A screwdriving head is built on this plate at the end of a robot's forearm. Datum: the nose's tip on the bit's axis, x outward, z up.

- Forearm, at x -73.5: M6 at y ±13, z 208.5; 4 mm dowels at y ±23, z 213.5; two braces, M4 at y ±22, z 244 and 287.
- Same side: cylinder, M4 at y ±12, z 255 and 315; valve, M3 at y ±8, z 110; ejector, M3 at y -21, z 107 and 120.
- Outer side, at x -63.5: 12 mm rail, z 60.5 to 335.5, M3 every 25 mm from z 73, its blocks 3 mm off the face; nose arm, M5 at z 53, 3 mm dowels at y ±7.8; spring seat, M3 at y -18, z 72 and 80.
- Camera bracket, at y -28: M4 at x -68.5, z 99.5 and 147.

A bump pushes the nose up with 410 N. Yearly: 150.

Everything on the head takes its position from this plate, so it is milled from 6061 flat bar, with the rail's shoulder and the nose arm's dowel holes cut in one set-up. That keeps the bit in line with the nose.

The plate is 56 mm wide, 294 mm high and 10 mm thick. A bump of 410 N at the nose, 68.5 mm in front of the middle of its thickness, bends it with 28.1 N m. At the weakest section, through the two 11 mm counterbores of the M6 screws, 34 mm of full thickness is left: 6 × 28,100 / (34 × 10²) = 50 MPa, which 6061-T6 takes easily.

The shoulder beside the rail is 2 mm high, so the blocks pass over it with 1 mm to spare. The M6 heads sink 6 mm, level with the face, and leave a 4 mm floor. Rail, cylinder, valve and ejector screw into threads cut right through. Tumbling and black anodising finish it.

The part in build123d (millimetres):

```python
"""Back plate."""

import math
from dataclasses import dataclass
from functools import cache
from build123d import *

CUT = Mode.SUBTRACT
UP = (0, 0, 1)
LEFT = (-1, 0, 0)
RIGHT = (1, 0, 0)
FRONT = (0, -1, 0)
BACK = (0, 1, 0)
SIDES = (-1, 1)
DATUM_H = 2  # of the shoulders that a guide's reference edge is pushed against
DOWEL_ROOM, REAM_STOCK, REAM_RUN_OUT = 0.25, 0.2, 0.6  # beyond a dowel's end; on the diameter; drilled beyond the reamer
DOWEL_GRIP, DOWEL_SLIP = 0.01, 0.02  # a dowel is pressed into the first of its two pieces, and slides into the second
FOREARM_L = 260
HEAD_Z = -198


@dataclass(frozen=True)
class Guide:
    """A profile rail and its block."""
    rail_w: float
    rail_h: float
    pitch: float
    screw: float
    grip: float
    block_w: float
    block_l: float
    height: float
    gap: float
    across: float
    along: float
    tapped: float


RAIL_12 = Guide(12, 8, 25, 3, 3.5, 27, 35, 13, 3, 20, 15, 3.5)
GUSSET_BACK = (25, 68)
PLATE_T = 21
PLATE_END = 186.5
BRACE_Y = 22
BACK_X, BACK_T, BACK_Y, BACK_Z = PLATE_END - FOREARM_L, 10, 28, (46, 340)
FACE_X, RIB_EDGE = BACK_X + BACK_T, 15.5
HEAD_RAIL_Z = 60.5
HEAD_RAIL_L = 275
CYLINDER_Z = 235
CYLINDER_T = 20
SEAT_Z = (68, 92)
NOSE_Z = 48
NOSE_ARM_T = 10
VALVE_T = 17
VALVE_Z = 90
EJECTOR_T = 10.5
EJECTOR_Y = -21
EJECTOR_Z = 92
SHEET_T = 2
METRIC = {2: (0.4, 2.4, 4.4, 3.8, 1.5), 2.5: (0.45, 2.9, 5, 4.5, 2), 3: (0.5, 3.4, 6.5, 5.5, 2.5), 4: (0.7, 4.5, 8, 7, 3), 5: (0.8, 5.5, 10, 8.5, 4), 6: (1, 6.6, 11, 10, 5), 8: (1.25, 9, 15, 13, 6)}
CAP, BUTTON, SUNK, GRUB, HEX = "ISO4762", "ISO7380", "ISO10642", "ISO4026", "ISO4017"
HEXAGONS = {4: (7, 2.8, 2), 5: (8, 3.5, 2.5)}  # across flats, a bolt's head, a thin nut


def box(x0, x1, y0, y1, z0, z1, mode=Mode.ADD):
    with Locations(((x0 + x1) / 2, (y0 + y1) / 2, (z0 + z1) / 2)):
        Box(abs(x1 - x0), abs(y1 - y0), abs(z1 - z0), mode=mode)


def facing(points, way):
    return [Plane(origin=p, z_dir=way).location for p in points]


def rounds(points, way, d, length, mode=Mode.ADD):
    """Cylinders that start at the points and run that way."""
    with Locations(*facing(points, way)):
        Cylinder(d / 2, length, align=(Align.CENTER, Align.CENTER, Align.MIN), mode=mode)


def holes(points, way, d, depth):
    rounds(points, way, d, depth, CUT)


def cones(points, way, d0, d1, length, mode=CUT):
    with Locations(*facing(points, way)):
        Cone(d0 / 2, d1 / 2, length, align=(Align.CENTER, Align.CENTER, Align.MIN), mode=mode)


def outline(corners):
    """A face through corners (x, y) or (x, y, radius)."""
    points, ends, edges = [Vector(c[0], c[1]) for c in corners], [], []
    for k, p in enumerate(points):
        r = corners[k][2] if len(corners[k]) > 2 else 0
        a, b = (points[k - 1] - p).normalized(), (points[(k + 1) % len(points)] - p).normalized()
        half = math.acos(max(-1, min(1, a.dot(b)))) / 2
        ends.append((p + a * (r / math.tan(half)), p + (a + b).normalized() * (r / math.sin(half) - r), p + b * (r / math.tan(half))) if r else (p,))
    for last, this in zip(ends[-1:] + ends, ends):
        if (this[0] - last[-1]).length > 1e-6:
            edges.append(Edge.make_line(last[-1], this[0]))
        if len(this) == 3:
            edges.append(Edge.make_three_point_arc(*this))
    return Face(Wire(edges))


def prism(corners, axis, start, end, mode=Mode.ADD):
    """An outline in (x, y), (y, z) or (x, z), drawn out along z, x or y."""
    plane, way = {"z": (Plane.XY, UP), "x": (Plane.YZ, RIGHT), "y": (Plane.XZ, BACK)}[axis]
    extrude(Pos(Vector(way) * min(start, end)) * (plane * outline(corners)), abs(end - start), dir=way, mode=mode)


def spin(corners, mode=Mode.ADD):
    """An outline in (radius, z), revolved about z."""
    revolve(Plane.XZ * outline(corners), Axis.Z, mode=mode)


def ring(count, pcd, z, start=0, x=0, y=0):
    return [(x + pcd / 2 * math.cos(a), y + pcd / 2 * math.sin(a), z) for a in (math.radians(start + 360 * k / count) for k in range(count))]


@dataclass(frozen=True)
class Screws:
    """One pattern of screws. Its points lie on the joint face, the heads lie that way from it, and grip is the clamped length."""
    standard: str
    d: float
    length: float
    grip: float
    way: tuple
    points: list

    @property
    def article(self):
        return f"{self.standard} M{self.d}x{self.length}"

    @property
    def inward(self):
        return tuple(-v for v in self.way)

    @property
    def depth(self):
        return math.ceil(2 * (self.length - self.grip + 1.5 * METRIC[self.d][0])) / 2

    def at(self, height, frame=Pos()):
        return [tuple((frame * Pos(Vector(p) + Vector(self.way) * height)).position) for p in self.points]

    def tap(self, through=None, frame=Pos()):
        pitch = METRIC[self.d][0]
        holes(self.at(0, frame), self.inward, self.d, through or self.depth)
        if not through:
            holes(self.at(0, frame), self.inward, self.d - pitch, self.depth + 2 * pitch)

    def clear(self, sunk=0, frame=Pos()):
        hole, counterbore = METRIC[self.d][1:3]
        holes(self.at(0, frame), self.way, hole, self.grip)
        if self.standard == SUNK:
            cones(self.at(self.grip, frame), self.inward, 2.24 * self.d, hole, (2.24 * self.d - hole) / 2)
        if sunk:
            holes(self.at(self.grip, frame), self.way, counterbore, sunk)

    def threads(self, depth=None, frame=Pos()):
        return [thread(False, self.d, METRIC[self.d][0], a, b) for a, b in zip(self.at(0, frame), self.at(-(depth or self.depth), frame))]

    def copies(self, frame=Pos()):
        return [frame * place * make_screw(self.standard, self.d, self.length) for place in facing(self.at(self.grip), self.way)]


@dataclass(frozen=True)
class Dowels:
    """One pattern of dowels, half in each of two reamed pieces. Its points lie on the joint face, and the second piece lies that way from it."""
    d: float
    length: float
    way: tuple
    points: list

    @property
    def article(self):
        return f"ISO2338 {self.d}x{self.length}"

    @property
    def depth(self):
        return self.length / 2 + DOWEL_ROOM

    def into(self, side):
        return tuple(side * v for v in self.way)

    def bore(self, side):
        return self.d + (DOWEL_SLIP if side > 0 else -DOWEL_GRIP)

    def at(self, frame=Pos()):
        return [tuple((frame * Pos(p)).position) for p in self.points]

    def ream(self, side, frame=Pos()):
        drill, end = self.d - REAM_STOCK, self.depth + REAM_RUN_OUT
        holes(self.at(frame), self.into(side), self.bore(side), self.depth)
        holes(self.at(frame), self.into(side), drill, end)
        cones([Vector(p) + Vector(self.into(side)) * end for p in self.at(frame)], self.into(side), drill, 0, 0.3 * drill)

    def copies(self, frame):
        return [frame * place * Pos(0, 0, -self.length / 2) * make_dowel(self.d, self.length) for place in facing(self.points, self.way)]


def thread(male, d, pitch, start, end):
    return {"male": male, "d": d, "pitch": pitch, "from": list(start), "to": list(end)}


def rail_holes(guide, length):
    return [guide.pitch * (k + 0.5) for k in range(round(length / guide.pitch))]


BACK_SCREWS = Screws(CAP, 6, 16, 4, RIGHT, [(BACK_X, s * 13, PLATE_T / 2 - HEAD_Z) for s in SIDES])
BACK_DOWELS = Dowels(4, 8, RIGHT, [(BACK_X, s * 23, 15.5 - HEAD_Z) for s in SIDES])
BRACE_BACK_SCREWS = Screws(CAP, 4, 12, 5, RIGHT, [(BACK_X, s * BRACE_Y, PLATE_T - HEAD_Z + a) for s in SIDES for a in GUSSET_BACK])
CYLINDER_SCREWS = Screws(CAP, 4, 30, CYLINDER_T, LEFT, [(BACK_X, s * 12, CYLINDER_Z + z) for s in SIDES for z in (20, 80)])
HEAD_RAIL_SCREWS = Screws(CAP, 3, 10, RAIL_12.grip, RIGHT, [(FACE_X, 0, HEAD_RAIL_Z + z) for z in rail_holes(RAIL_12, HEAD_RAIL_L)])
SEAT_SCREWS = Screws(CAP, 3, 12, 6.5, LEFT, [(FACE_X, -18, SEAT_Z[0] + z) for z in (4, 12)])
NOSE_ARM_SCREWS = Screws(CAP, 5, 14, 5, LEFT, [(FACE_X, 0, NOSE_Z + NOSE_ARM_T / 2)])
NOSE_ARM_DOWELS = Dowels(3, 8, RIGHT, [(FACE_X, s * 7.8, NOSE_Z + NOSE_ARM_T / 2) for s in SIDES])
VALVE_SCREWS = Screws(CAP, 3, 20, VALVE_T - 3.5, LEFT, [(BACK_X, s * 8, VALVE_Z + 20) for s in SIDES])
EJECTOR_SCREWS = Screws(CAP, 3, 12, EJECTOR_T - 3.5, LEFT, [(BACK_X, EJECTOR_Y, EJECTOR_Z + z) for z in (15, 28)])
ANGLE_SCREWS = Screws(BUTTON, 4, 8, SHEET_T, FRONT, [(BACK_X + BACK_T / 2, -BACK_Y, z) for z in (99.5, 147)])


def hexagon(flats):
    return [p[:2] for p in ring(6, flats / math.cos(math.pi / 6), 0)]


@cache
def make_screw(standard, d, length):
    head, key = METRIC[d][3:]
    r, tip = d / 2, 0.12 * d
    crown, top = {CAP: ([(r, 0), (head / 2, 0), (head / 2, 0.9 * d), (0.45 * head, d)], d),
                  BUTTON: ([(r, 0), (0.95 * d, 0), (0.95 * d, 0.08 * d), (0.86 * d, 0.22 * d), (0.66 * d, 0.42 * d), (0.42 * d, 0.55 * d)], 0.55 * d),
                  SUNK: ([(r, -0.62 * d), (1.12 * d, 0)], 0), GRUB: ([(r, 0)], 0), HEX: ([(r, 0)], 0)}[standard]
    with BuildPart() as screw:
        spin([(0, -length), (r - tip, -length), (r, tip - length), *crown, (0, top)])
        if standard == HEX:
            prism(hexagon(HEXAGONS[d][0]), "z", 0, HEXAGONS[d][1])
        else:
            prism(hexagon(key if standard == CAP else 0.6 * d if standard != GRUB else r), "z", top - 0.45 * d, top, CUT)
    return screw.part


def make_dowel(d, length):
    r, c = d / 2, d / 10
    with BuildPart() as dowel:
        spin([(0, 0), (r - c, 0), (r, c), (r, length - c), (r - c, length), (0, length)])
    return dowel.part


with BuildPart() as plate:
    box(BACK_X, FACE_X, -BACK_Y, BACK_Y, *BACK_Z)
    box(FACE_X, FACE_X + DATUM_H, RAIL_12.rail_w / 2, RIB_EDGE, HEAD_RAIL_Z, BACK_Z[1])
    for screws in (HEAD_RAIL_SCREWS, CYLINDER_SCREWS, VALVE_SCREWS, EJECTOR_SCREWS):
        screws.tap(through=BACK_T + DATUM_H)
    for screws in (BACK_SCREWS, BRACE_BACK_SCREWS, SEAT_SCREWS, NOSE_ARM_SCREWS):
        screws.clear(sunk=BACK_T)
    ANGLE_SCREWS.tap()
    BACK_DOWELS.ream(1)
    NOSE_ARM_DOWELS.ream(-1)

result = plate.part
```
